- Needed: 3,000 a year, two in each air cylinder.
- Job: carry supply air into the cylinder, and enter a seal in the piston so that air is trapped over the last 16 mm of stroke.
- Datum: the end face of the cap's spigot.
- Below it: a reamed 5 mm seat, 5.5 mm deep, with a floor at 6 mm and a 3 mm air hole.
- On it: a rubber washer, 11 mm outside, 5 mm bore, 1.5 mm thick, which this part must keep in place.
- Piston: stops with its face on the washer. Its mouth is 7.4 mm wide and 1.5 mm deep; the bore behind is 6.2 mm and ends 23 mm from the datum.
- Seal: lip 4.4 mm free, made for a 5 mm tube, 2.85 mm behind the piston's face. Its funnel opens to 5.1 mm. Piston and seal together can stand 0.7 mm off centre.
- Clean, greased air space, up to about 10.5 bar.

Cushioning starts with the piston's face 17.5 mm from the cap, so the lip must close 20.35 mm out. The tube keeps its full 5 mm diameter to 19.5 mm, then tapers to 3.5 mm at 22 mm. At 20.35 mm the taper still measures 4.49 mm, more than the lip's 4.4, so the seal is already shut. The tip stops 1 mm short of the bore's end.

The 3.5 mm tip finds the 5.1 mm funnel from (5.1 - 3.5) / 2 = 0.8 mm off centre, against 0.7 mm possible.

A 3 mm bore matches the cap's air hole and leaves a 1 mm wall. The shank is 5.04 mm, a 0.04 mm press fit, with a 1 mm long lead. A 6.6 mm collar, 1 mm thick, traps the washer and fits inside the piston's 7.4 mm mouth.

All of this is round about one axis, so it is turned from 6061-T6 bar.

The model, in build123d:

```python
"""Cushion tube. z = 0 lies on the spigot's face."""

from build123d import *

LEAD = 0.3  # the lead narrows the shank's end by this much, on the radius
SPIGOT_L = 6
CUSHION_L = 16
TUBE_D, TUBE_BORE, TUBE_GRIP = 5, 3, 0.04
TUBE_NOSE, TUBE_TIP_D = 2.5, 3.5  # nose and seal find each other from 0.8 off centre; the piston strays 0.25, and the seal 0.45 in it
TUBE_LEAD, COLLAR_D, COLLAR_T = 1, 6.6, 1
BUMPER_T = 1.5
LIP_SETBACK = 2.5  # the mouth of the seal's funnel, behind the piston's face; the lip itself lies 0.35 deeper
TUBE_L = LIP_SETBACK + CUSHION_L + TUBE_NOSE - 0.5  # the lip closes before the nose is right in

shank, bore, tip = (TUBE_D + TUBE_GRIP) / 2, TUBE_BORE / 2, BUMPER_T + TUBE_L
with BuildPart() as tube:
    with BuildSketch(Plane.XZ):
        Polygon((bore, -SPIGOT_L), (shank - LEAD, -SPIGOT_L), (shank, TUBE_LEAD - SPIGOT_L), (shank, BUMPER_T), (COLLAR_D / 2, BUMPER_T),
                (COLLAR_D / 2, BUMPER_T + COLLAR_T), (TUBE_D / 2, BUMPER_T + COLLAR_T), (TUBE_D / 2, tip - TUBE_NOSE),
                (TUBE_TIP_D / 2, tip), (bore, tip), align=None)
    revolve(axis=Axis.Z)

result = tube.part
```
